Design the front body of a bayonet coolant plug. It guides the valve, enters the socket and traps the locking sleeve. Datum: the tail shell's end face, forward positive.

- Tail shell: M18x0.75 female thread from -6.5 to 0 mm; behind it an 18.4 mm relief to -8 mm, then a 16 mm bore with an O-ring (15.4 mm inside) centred at -10 mm; floor at -12 mm. The end face is 19.9 mm across.
- Poppet: 13.9 mm skirt; flush with the nose when shut. Its 45° shoulders run from 13.9 to 12.8 mm across, ending 4.3 mm behind its face. Its 10.94 mm head carries an O-ring 11.4 mm across, centred 1.8 mm behind the face.
- Socket: seals on a 16 mm nose 20 mm long; its stem enters an 11 mm mouth.
- Sleeve: 24 mm bore, already in place when this part is tightened to 8 N m. Its bronze thrust collar, 20.4 to 23.6 mm across, presses forward here with 480 N.
- 20 bar, proof 60 bar; deionised water or water-glycol.
- Quantity: 5,000 a year.

The wetted nose has to resist deionised water, so it is stainless 316, turned from bar. The 14 mm guide bore, the seat and the mouth are bored in one chucking, which keeps the poppet's O-ring central.

The 45° seat matches the poppet's shoulders and takes the pressure load on metal. Ahead of it a 15° throat narrows from 11.6 to 11 mm. The O-ring is 11.4 mm across, so it enters freely and is squeezed gradually.

The nose wall is 0.97 mm, giving a hoop stress of 43 MPa at 60 bar. A 20° lead-in on the spigot enters the tail's O-ring without cutting it.

The flange is 23.4 mm across, to pass through the sleeve, and 2.5 mm thick. The 480 N acts about 3 mm out from its root and bends it to roughly 27 MPa. Four blind holes in its front face take a tubular pin spanner. They are 1.5 mm deep, so the thrust face behind stays whole.

CAD program (CadQuery, mm):

```python
"""Valve housing.

z runs forward from the tip of the tail shell's cone; the tail shell's end face, the brief's datum, is at z = 35.5.
"""

from math import radians, tan
import cadquery as cq

edge, small_edge = 0.3, 0.2
shell_thread, shell_pitch, shell_relief = 18, 0.75, 1.5  # M18x0.75, over six turns: stronger than the tube that carries it
shell_floor, shell_thread_from, shell_end = 23.5, 29, 35.5
flange_d, flange_t = 23.4, 2.5
spanner_holes, spanner_hole_d, spanner_depth, spanner_circle = 4, 2.5, 1.5, 19.2  # blind, so the thrust face stays whole
seal_d = 16
lead, lead_angle = 0.8, 20  # lead-ins for O-rings
play = 0.06
nose_d, nose_end, nose_lead = 16, 58, 1.2  # the nose is 5 longer than the poppet's travel: the socket seals on it before the valve lifts
guide_d, mouth_d, mouth_l, seat_angle = 14, 11, 2.6, 45
throat_d, throat_angle = 11.6, 15  # eases the poppet's O-ring into the mouth


def run(d0, d1, angle):
    """Length of a cone between two diameters, at this angle to the axis."""
    return abs(d1 - d0) / 2 / tan(radians(angle))


def taper(cone_l):
    """What a lead-in of this length takes off a diameter."""
    return 2 * cone_l * tan(radians(lead_angle))


housing_from = shell_floor + edge
flange_to = shell_end + flange_t
shell_root = shell_thread - 1.5 * shell_pitch
mouth_z = nose_end - mouth_l
seat_z = mouth_z - run(mouth_d, throat_d, throat_angle)
housing_rear = [
    (seal_d - play - taper(lead), housing_from), (seal_d - play, housing_from + lead),
    (seal_d - play, shell_thread_from - run(seal_d - play, shell_thread, 45)), (shell_thread, shell_thread_from),
    (shell_thread, shell_end - shell_relief), (shell_root, shell_end - shell_relief),
    (shell_root, shell_end), (flange_d, shell_end)]
housing_front = [
    (flange_d, flange_to - edge), (flange_d - 2 * edge, flange_to), (nose_d - play, flange_to),
    (nose_d - play, nose_end - nose_lead), (nose_d - play - taper(nose_lead), nose_end)]
housing_bore = [
    (guide_d + taper(edge), housing_from), (guide_d, housing_from + edge),
    (guide_d, seat_z - run(throat_d, guide_d, seat_angle)), (throat_d, seat_z), (mouth_d, mouth_z)]
housing_mouth = [(mouth_d + 2 * small_edge, nose_end), (mouth_d, nose_end - small_edge)]


def half_section(*corners):
    """Draws the half section of a turned piece."""
    return cq.Workplane("XZ").polyline([(d / 2, z) for d, z in corners]).close()


housing = half_section(
    *housing_rear, *housing_front, *housing_mouth, *reversed(housing_bore)
).revolve(360, (0, 0, 0), (0, 1, 0))

# A tubular pin spanner tightens the housing through the sleeve
spanner_pins = (
    cq.Workplane("XY", origin=(0, 0, flange_to))
    .polarArray(spanner_circle / 2, 0, 360, spanner_holes)
    .circle(spanner_hole_d / 2)
    .extrude(-spanner_depth)
)

result = housing.cut(spanner_pins)
```
